- Slim lower end of a 10–100 µL hand pipette. It carries the disposable tip and leads air to it from the piston. Trapped air stretches and falsifies the volume, so keep it small.
- Heights are in mm above the tip's inner shoulder.
- Tip: socket Ø6.1 × 7, sealing band Ø5.9 at 2.
- Piston: Ø3.22, its end moving between 57.1 and 40.5.
- Seal: Ø9 flange, underside at 92.5. Below it are a Ø5.9 boss, 1.1 long, and a Ø3.7 sleeve reaching 2.8 down, with a 3.5 × 1.5 O-ring round it. A Ø10.9 retainer lies above.
- Handle: neck face at 109, bore Ø14, outside Ø18. A nut comes up from below, bore Ø15.4, then Ø17 above its shoulder at 106.5.
- Ejector: a Ø6.8 collar slides from 19.5 past the end, its arm 4.35 off-axis at 76.
- Load: 20 N upward at the tip.
- Alcohol; autoclave at 121 °C.
- 50,000 a year.

The tip's seat and the autoclave decide most here. PVDF stands 121 °C and alcohol, and it can be moulded. The outside only widens from the tip to the flange, so a one-piece cavity works and no parting line crosses the seat.

- **Seat:** Ø5.94 at the tip's band, a squeeze of 0.04 mm. The end is rounded 0.6 mm to enter the socket.
- **Bore:** Ø3.52 at its foot, a step 0.5 mm beyond the piston's lowest point. The channel below tapers between Ø2.2 and Ø2.9 and holds about 205 µL; at Ø3.52 it would hold 390. Pins from both ends meet at the step.
- **Gland:** Ø6.1 leaves 1.2 mm for the 1.5 mm cord, a 20% squeeze. A 20° lead-in lets the O-ring enter.
- **Flange:** Ø16.8, bearing on the neck's face. 20 N over about 66 mm² is 0.3 MPa, and the nut's thread is not loaded. A flat 0.5 mm deep keeps the gate's stub clear of the nut.

CAD program (OpenSCAD, mm):

```openscad
// Shaft.

$fn = 96;

GATE_FLAT = 0.5;  // on a round rim, so that the gate's vestige clears the bore round it
NECK_Z = 109;
NECK_BORE = 14;
SHAFT_OUTSIDE = [[2.95, 0], [3.35, 37.5], [3.8, 39], [4.25, 87], [7.3, 88.7]];
SHAFT_BORE = [[2.2, 89.6], [1.76, 40], [1.1, 40], [1.45, 0]];  // close round the piston, then an air channel
FLANGE_D = 16.8;
FLANGE_Z = 106.5;
SEAL_Z = 92.5;
GLAND_D = 6.1;
CHAMBER_D = 11.2;
GLAND_MOUTH = 6.9;  // wider than the O-ring, 20 degrees
GLAND_LEAD_IN = 1.1;

spigot = NECK_BORE / 2 - 0.1;
pocket = SHAFT_BORE[0][1];
eps = 0.01;

// Arc of radius r that rounds the corner p between its neighbours a and b
function fillet(a, p, b, r, steps = 16) =
    let (
        u = (a - p) / norm(a - p),
        v = (b - p) / norm(b - p),
        half = acos(u * v) / 2,
        centre = p + (u + v) / norm(u + v) * r / sin(half),
        start = p + u * r / tan(half) - centre,
        from = atan2(start[1], start[0]),
        sweep = (cross(u, v) < 0 ? 1 : -1) * (180 - 2 * half)
    )
    [for (i = [0 : steps])
        let (angle = from + sweep * i / steps)
        centre + r * [cos(angle), sin(angle)]];

module profile() {
    polygon(concat(
        fillet(SHAFT_BORE[3], SHAFT_OUTSIDE[0], SHAFT_OUTSIDE[1], 0.6),
        [SHAFT_OUTSIDE[1], SHAFT_OUTSIDE[2]],
        fillet(SHAFT_OUTSIDE[2], SHAFT_OUTSIDE[3], SHAFT_OUTSIDE[4], 1.5),
        [
            SHAFT_OUTSIDE[4],
            [7.6, FLANGE_Z],
            [FLANGE_D / 2 - 0.05, FLANGE_Z],
            [FLANGE_D / 2, NECK_Z],
            [spigot, NECK_Z],
            [spigot - 0.05, NECK_Z + 2],
            [CHAMBER_D / 2 + 0.32, NECK_Z + 2],
            [CHAMBER_D / 2, SEAL_Z],
            [GLAND_MOUTH / 2, SEAL_Z],
            [GLAND_D / 2, SEAL_Z - GLAND_LEAD_IN],
            [GLAND_D / 2, pocket]
        ],
        SHAFT_BORE
    ));
}

module shaft() {
    difference() {
        rotate_extrude() profile();
        // gate flat on the flange's rim
        translate([FLANGE_D / 2 - GATE_FLAT, -FLANGE_D / 2, FLANGE_Z - eps])
            cube([GATE_FLAT + 1, FLANGE_D, NECK_Z - FLANGE_Z + 2 * eps]);
    }
}

shaft();
```
